As a slotted cylinder's piston runs at up to 3 m/s, something must part the two polyurethane bands ahead of its steel driver, let them close behind, and keep driver and piston from turning in the slot. With x from the driver's middle and v outward from the bore's axis, the inner band's back sinks from v 22.5 to 2.5 over x ±78, and the cover band's underside rises from v 32.5 to 41.5 between x ±81 and ±22; the lips of both leave 5.6 mm between them. The slot is 8 mm wide and smooth only from v 25.9 to 29.1, while the driver is 40 mm long and 6.8 mm thick in the slot, has an underside rounded to 76.3 mm radius with its lowest point at v 6, a 2.5 mm slit in its middle plane outside x ±16 and below v 16.1, 5 mm pins at x ±11, v 11.5, and an arm leaving sideways from v 33.3 to 38; yearly need, 1,500.

Both bands rub along this part on every stroke, so it is acetal, moulded in one piece and tumbled to take the flash off the ramps.

The ramps are 5 mm wide and run between the bands' lips. Their curves follow the bands' own bows, 0.1 mm clear at the crest, and end in noses of 3 mm radius that part the bands without catching.

The web is 2.4 mm thick. It lies in the driver's slit and on its pins, so no screws are needed. Round the driver it ends at v 38, level with the top of the arm.

Two sliders, 7.7 mm wide and 31 mm long, run on the slot's walls. They sit at v 27.5 and are 2.4 mm high, which keeps them on the smooth strip. With 0.15 mm a side they meet the wall before the steel does. Pockets beside the web hold the ramps' walls to 2.4 mm, for even cooling.

The model, in CadQuery:

```python
"""Band guide. Parts both bands, so that neither touches steel. It runs between their lips, and its sliders keep the driver off the slot's walls."""

import cadquery as cq

BORE = 40
FACE_V = 32.5  # the sloping face in which the slot opens
SLOT_W = 8
SEAL_CATCH = (23.4, 25.9)
COVER_CATCH = (29.1, 31.6)
BAND_BACK = 22.5
BAND_LIP_TOP = 25
BAND_DIP, BAND_DIP_HALF = 20, 78
COVER_LEG_H = 2.5
COVER_LIFT, COVER_FLAT_HALF, COVER_LIFT_HALF = 9, 22, 81
DRIVER_PIN_D = 5
DRIVER_PIN_X = 11
DRIVER_PIN_Z = 11.5
DRIVER_L = 40
DRIVER_CLEAR = 1  # the steel stays this far from the lips of both bands
ARM_TOP = FACE_V + COVER_LIFT - COVER_LEG_H - DRIVER_CLEAR
LUG_TOP = 43.4
SLIT_DEPTH = 4
SLIT_TOP = 16.1
SLIT_R = 2
GUIDE_WALL, GUIDE_RAMP_W, GUIDE_NOSE_R, GUIDE_PLAY = 2.4, 5, 3, 0.1
SLIDER_W, SLIDER_END = SLOT_W - 0.3, 52
SLIDER_V = (SEAL_CATCH[1] + COVER_CATCH[0]) / 2
SIDES = (-1, 1)  # one slider toward each end


def s_radius(run, rise):
    """Radius of the two equal arcs that shift a band by rise over run."""
    return (run**2 + rise**2) / (4 * rise)


DIP_R = s_radius(BAND_DIP_HALF, BAND_DIP)
LIFT_R = s_radius(COVER_LIFT_HALF - COVER_FLAT_HALF, COVER_LIFT)
BAND_MID = (BORE / 2 + BAND_BACK) / 2
DIP_CENTRE = BAND_MID - BAND_DIP + DIP_R
DRIVER_ARC_R = DIP_CENTRE - (BAND_LIP_TOP - BAND_DIP + DRIVER_CLEAR)


def driver_outline(width, play=0):
    """From the side, in (x, v); its foot is arched to clear the sealing band."""
    foot = cq.Workplane("XZ").center(0, DIP_CENTRE).circle(DRIVER_ARC_R + play).extrude(width / 2, both=True)
    return (
        cq.Workplane("XZ")
        .center(0, LUG_TOP / 2)
        .rect(DRIVER_L + 2 * play, LUG_TOP)
        .extrude(width / 2, both=True)
        .intersect(foot)
    )


def slit_floor(width, play=0):
    """What the slit leaves of the driver's middle plane, in (x, v)."""
    half, low = DRIVER_L / 2 - SLIT_DEPTH + play, SLIT_TOP - play
    return (
        cq.Workplane("XZ")
        .center(0, (low + 2 * LUG_TOP) / 2)
        .rect(2 * half, 2 * LUG_TOP - low)
        .extrude(width / 2, both=True)
        .edges("|Y")
        .edges("<Z")
        .fillet(SLIT_R)
    )


def guide_outline(width, wall=0):
    """In (x, v): the sole follows the sealing band's back, the two ramps the cover band's underside. Each curves away from its band toward a round nose."""
    crest = FACE_V + COVER_LIFT - GUIDE_PLAY
    shape = (
        cq.Sketch()
        .push([(0, crest - LIFT_R)])
        .slot(2 * COVER_FLAT_HALF, 2 * (LIFT_R - wall))
        .reset()
        .push([(0, DIP_CENTRE)])
        .circle(DIP_CENTRE - (BAND_BACK - BAND_DIP + GUIDE_PLAY) - wall, mode="i")
        .reset()
        .vertices("<X or >X")
        .fillet(GUIDE_NOSE_R - wall)
        .reset()
    )
    return cq.Workplane("XZ").placeSketch(shape).extrude(width / 2, both=True)


frame = (
    guide_outline(GUIDE_RAMP_W)
    .cut(driver_outline(SLOT_W, GUIDE_PLAY))
    .edges("|Y")
    .filter(lambda edge: edge.Center().z > FACE_V + COVER_LIFT / 2 and abs(edge.Center().x) < COVER_FLAT_HALF - 1)
    .fillet(1.5)
)
middle_l = DRIVER_L + 2 * (GUIDE_PLAY + GUIDE_WALL)
pockets = guide_outline(SLOT_W, GUIDE_WALL).cut(cq.Workplane("XY").box(middle_l, 2 * SLOT_W, 4 * LUG_TOP))

# the ramps
ramps = frame.cut(pockets)

# the web, whose middle lies in the driver's slit and on its pins
pins = (
    cq.Workplane("XZ")
    .pushPoints([(-DRIVER_PIN_X, DRIVER_PIN_Z), (DRIVER_PIN_X, DRIVER_PIN_Z)])
    .circle(DRIVER_PIN_D / 2 + GUIDE_PLAY / 2)
    .extrude(SLOT_W / 2, both=True)
)
web = (
    guide_outline(GUIDE_WALL)
    .cut(cq.Workplane("XY").box(middle_l, SLOT_W, LUG_TOP, centered=(True, True, False)).translate((0, 0, ARM_TOP)))
    .cut(slit_floor(SLOT_W, GUIDE_PLAY))
    .cut(pins)
)

# the sliders
start = DRIVER_L / 2 + 1
sliders = (
    cq.Workplane("XZ")
    .pushPoints([(s * (start + SLIDER_END) / 2, SLIDER_V) for s in SIDES])
    .slot2D(SLIDER_END - start, GUIDE_WALL)
    .extrude(SLIDER_W / 2, both=True)
)

# one end with its pocket floors rounded, then mirrored to the other
half = (
    ramps.union(web)
    .union(sliders)
    .faces("|Y")
    .filter(lambda face: face.Center().x > DRIVER_L / 2 and abs(face.Center().y) < GUIDE_RAMP_W / 2 - 0.1)
    .edges()
    .fillet(0.5)
    .intersect(cq.Workplane("XY").box(2 * SLIDER_END, 2 * SLOT_W, 4 * LUG_TOP, centered=(False, True, True)))
)
guide = half.union(half.mirror("YZ"))

result = guide
```
